- Four of these carry an 8.5 kg bench shaker and damp its rocking. 6,000 a year.
- Heights are from the bench. The housing's floor has its underside at 17 mm and is 3 mm thick; a metal base with an M5 thread lies on top of it.
- A steel sleeve, 7 mm outside and 8 mm long, reaches down from the base through the floor. An M5 screw with a 10 mm washer closes on the sleeve's lower end; its head is 3.7 mm high.
- The foot must hold the floor tight against the base, without the screw working loose as the material settles.
- Load: 27 N on a rear foot, plus about 3 N alternating at up to 1,000 rpm.
- Laboratory bench, wiped with water and 70% ethanol.

The foot has to be soft under the shaker, yet the screw must stay tight. I mould it in EPDM, which stands water and alcohol, and let the screw stop on the steel sleeve. The rubber web is 6 mm thick. Together with the 3 mm floor that makes 9 mm on an 8 mm sleeve, so the web is always squeezed by 1 mm and the screw's tension never depends on the rubber.

The hole is 6.8 mm, a light grip on the 7 mm sleeve. Below the web the foot is hollow, 12 mm across at the mouth, so washer and head sit inside and the head stays about 7 mm off the bench.

Outside it is a cone, 22 mm at the bench and 26 mm at the top. The widest place is the top face, where the mould parts. The ring on the bench has about 180 mm², so 30 N presses it with 0.17 N/mm².

The part in FreeCAD (millimetres):

```python
"""Foot."""

import FreeCAD as App
import Part
from FreeCAD import Vector
from math import radians, tan

Z_PLINTH = 17
FOOT_WEB = 6
SLEEVE_D = 7


def peg(d, z0, z1, angle):
    """A boss or core pin, d across at z0, that narrows toward z1 by the draft angle."""
    height = abs(z1 - z0)
    return Part.makeCone(d / 2, d / 2 - height * tan(radians(angle)), height,
                         Vector(0, 0, z0), Vector(0, 0, z1 - z0))


foot = Part.makeCone(11, 13, Z_PLINTH)
bottom_edges = [e for e in foot.Edges if abs(e.CenterOfMass.z) < 0.01]
foot = foot.makeFillet(1.5, bottom_edges)
foot = foot.cut(peg(12, 0, Z_PLINTH - FOOT_WEB, 3))
foot = foot.cut(Part.makeCylinder(SLEEVE_D / 2 - 0.1, Z_PLINTH + 2, Vector(0, 0, -1)))

result = foot
Part.show(result)
```
